This is the middle of the hood over a pool robot's filter and pump. Heights z count from the body datum, x from mid-length, y from the centre plane.
- It stands on the frame at z = 58, in two grooves from x = ±108.3 to ±112.2, whose outer walls end at y = ±116.
- An end cap closes each side at y = ±122. Each cap has a pocket from y = ±119.5 to ±122 that can take a raised edge, and supports the edge from inside.
- The outlet sits on a flat top at z = 292. Its duct is 95.6 mm across, its rim 104 mm. Four barbs on the duct, at 45 degrees to x and 98.4 mm across their tips, catch under the shell at z = 288.7. Four keys, 2.4 mm wide, reach 50.2 mm from the axis, the first at −20 degrees.
- Brushes 100 mm across turn at x = ±172, z = 39.
- The filter bag inside is 213 mm wide and reaches z = 240.
- The pump's suction inside is up to 2 kPa with a clean bag, and rises above that as the bag clogs.
- Sun, chlorinated water; 8,000 a year.

The shell has to clear a wide bag above and two brushes below, so its section tucks in at the foot, swells to rounded noses about 327 mm apart and slopes at 60 degrees to a flat top. I keep that section the same across the whole width. Two long cores can then draw out of the sides of an injection mould. Their draft makes the wall 3.5 mm in the middle and about 2.3 mm near the edges, which puts the thickness farthest from the caps' support.

Each edge rises 4.1 mm into a flange 2 mm wide. It stiffens the thin end and locks into the cap's pocket. The feet drop into the frame's grooves with 0.2 mm to spare on each face at mid-width, so the shell needs no screws. The outlet hole is 97 mm across, with four notches about 2.7 mm wide for the keys. ASA stands up to sun and pool water without paint.

The part in CadQuery (millimetres):

```python
"""Shell."""

import math
import cadquery as cq

DRAFT = 0.6  # degrees, here only on the notches for the keys


def both_sides(half):
    """Corners (x, y, radius) of a symmetric outline, from those of its right half."""
    return half + [(-x, y, r) for x, y, r in half[::-1] if x]


HOOD_TOP, HOOD_FOOT = 298, 58
NOSE = [(188, 127, 55), (89, HOOD_TOP, 55)]
HOOD_X = 118
HOOD = both_sides([(HOOD_X, 30, 0), (HOOD_X, 80.3, 22), *NOSE])
SEAM_Y = 122
SHELL_INSET = 6
SHELL_ROOM = [(-SEAM_Y, 8.3), (0, 9.5), (SEAM_Y, 8.3)]
SHELL_TOP = HOOD_TOP - SHELL_INSET
OUTLET_HOLE_R = 48.5
KEY_TURN = -20


def slope(height, draft=DRAFT):
    return abs(height) * math.tan(math.radians(draft))


def outline(corners, y, inset=0):
    """The wire at y through corners (x, z, radius), listed anticlockwise from a sharp one, moved inward by inset."""
    points = [cq.Vector(x, z) for x, z, _ in corners]
    wire = cq.Workplane("XZ", origin=(0, y, 0))
    for k, point in enumerate(points):
        into = (point - points[k - 1]).normalized()
        out = (points[(k + 1) % len(points)] - point).normalized()
        turn = math.atan2(into.cross(out).z, into.dot(out))
        inward = cq.Vector(-into.y - out.y, into.x + out.x).normalized()
        corner = point + inward * (inset / math.cos(turn / 2))
        if not corners[k][2]:
            wire = wire.lineTo(corner.x, corner.y) if k else wire.moveTo(corner.x, corner.y)
            continue
        radius = math.copysign(corners[k][2], turn) - inset
        reach = radius * math.tan(turn / 2)
        start, end = corner - into * reach, corner + out * reach
        middle = corner + inward * (radius / math.cos(turn / 2) - radius)
        wire = wire.lineTo(start.x, start.y).threePointArc((middle.x, middle.y), (end.x, end.y))
    return wire.close().val()


def tiers(corners, levels):
    """A solid through one outline at several (y, inset)."""
    wires = [outline(corners, y, inset) for y, inset in levels]
    return cq.Workplane(obj=cq.Solid.makeLoft(wires, True))


rim, bead = 1.9, SEAM_Y - 2
half = [(SEAM_Y - 4, SHELL_INSET), (bead, rim), (SEAM_Y, rim)]
shell = (
    tiers(HOOD, [(-y, inset) for y, inset in half[::-1]] + half)
    .cut(tiers(HOOD, SHELL_ROOM))
    .cut(cq.Workplane("XY").box(4 * HOOD_X, 4 * SEAM_Y, HOOD_FOOT, centered=(True, True, False)))
)

depth = HOOD_TOP - (SHELL_TOP - 10)
shell = shell.cut(cq.Workplane("XY", origin=(0, 0, SHELL_TOP - 10)).circle(OUTLET_HOLE_R).extrude(depth))

# for the outlet's keys
notch = (
    cq.Workplane("XY", origin=(OUTLET_HOLE_R, 0, HOOD_TOP))
    .rect(4, 2.9)
    .workplane(offset=-depth)
    .rect(4 - 2 * slope(depth), 2.9 - 2 * slope(depth))
    .loft(ruled=True)
)
for k in range(4):
    shell = shell.cut(notch.rotate((0, 0, 0), (0, 0, 1), KEY_TURN + k * 90))

result = shell
```
